A small geared motor swings a mop arm out to the wall by walking round a fixed toothed sector. This pinion sits on the motor's shaft. Heights run down from the underside of the arm's case.

- Shaft: 3 mm, with a flat that leaves 2.5 mm; it ends at 5.5 mm.
- Sector: acetal, module 0.8, 36 teeth of 20° to the full circle, of which it has 9, shifted in by 0.3 module, 18.8 mm from the shaft; its teeth lie at 0.1 to 4.0 mm.
- The robot's floor is at 6 mm.
- Torque on the arm: 0.34 N m in use, 0.55 N m when it meets an obstacle.
- The motor's gearbox must not be pressed endways when the pinion is fitted.
- Some damp and dust; a few thousand swings a year.
- 50,000 a year.

At the obstacle the pinion carries 0.55 × 11 / 36 = 0.168 N m, and all of it goes through the small flat. Over 3.8 mm of length the pressure at the flat's edge is 3 × 168 / (1.12² × 3.8) = 106 MPa. That would crush acetal or nylon, so the pinion is steel.

Cutting teeth and a D-shaped hole one by one costs too much at this number. Pressed powder gives both at once, since every section is the same from end to end.

The distance asks for 2 × 18.8 / 0.8 − 36 = 11 teeth, shifted out to match the sector. The pinion is 3.8 mm long: it covers nearly the whole width of the sector's teeth and stays 0.2 mm off the case. The bore is 0.04 mm larger than the shaft, round and at the flat. It slides on by hand and is held by retaining compound, so nothing presses on the gearbox.

The model, in CadQuery:

```python
"""Swing pinion. z runs down from its upper end, which lies 0.2 mm below the underside of the arm's case."""

import math
import cadquery as cq

SNUG = 0.04
COARSE = 0.8
SHIFT = 0.3
BACKLASH = 0.12
SECOND_PINION_T = 11
SWING_SHAFT = 3  # shaft diameter
SWING_FLAT = 2.5  # shaft over its flat


def sin(angle):
    return math.sin(math.radians(angle))


def cos(angle):
    return math.cos(math.radians(angle))


def teeth(module, count):
    """Involute spur teeth of 20 degrees; pinions are shifted out and wheels in."""
    shift = SHIFT if count < 20 else -SHIFT
    pitch = module * count / 2
    base, root, tip = pitch * cos(20), pitch - (1.25 - shift) * module, pitch + (0.95 + shift) * module
    start = max(base, root)
    middle = start + 0.45 * (tip - start)

    def involute(r):
        a = math.acos(min(base / r, 1))
        return math.tan(a) - a

    def half(r):
        thickness = module * (math.pi / 2 + 2 * shift * math.tan(math.radians(20))) - BACKLASH / 2
        return math.degrees(thickness / (2 * pitch) + involute(pitch) - involute(r))

    def at(r, way, k):
        a = k * 360 / count + way * half(r)
        return r * cos(a), r * sin(a)

    profile = cq.Workplane("XY").moveTo(*at(start, -1, 0))
    for k in range(count):
        profile = (
            profile.threePointArc(at(middle, -1, k), at(tip, -1, k))
            .lineTo(*at(tip, 1, k))
            .threePointArc(at(middle, 1, k), at(start, 1, k))
        )
        if start > root:
            profile = profile.lineTo(*at(root, 1, k)).lineTo(*at(root, -1, k + 1))
        if k < count - 1:
            profile = profile.lineTo(*at(start, -1, k + 1))
    return profile.close()


def d_shaft(d, flat):
    x = flat - d / 2
    y = math.sqrt((d / 2) ** 2 - x**2)
    return cq.Workplane("XY").moveTo(x, -y).threePointArc((-d / 2, 0), (x, y)).close()


pinion = teeth(COARSE, SECOND_PINION_T).extrude(3.8)
pinion = pinion.cut(d_shaft(SWING_SHAFT + SNUG, SWING_FLAT + SNUG).extrude(3.8))

result = pinion
```
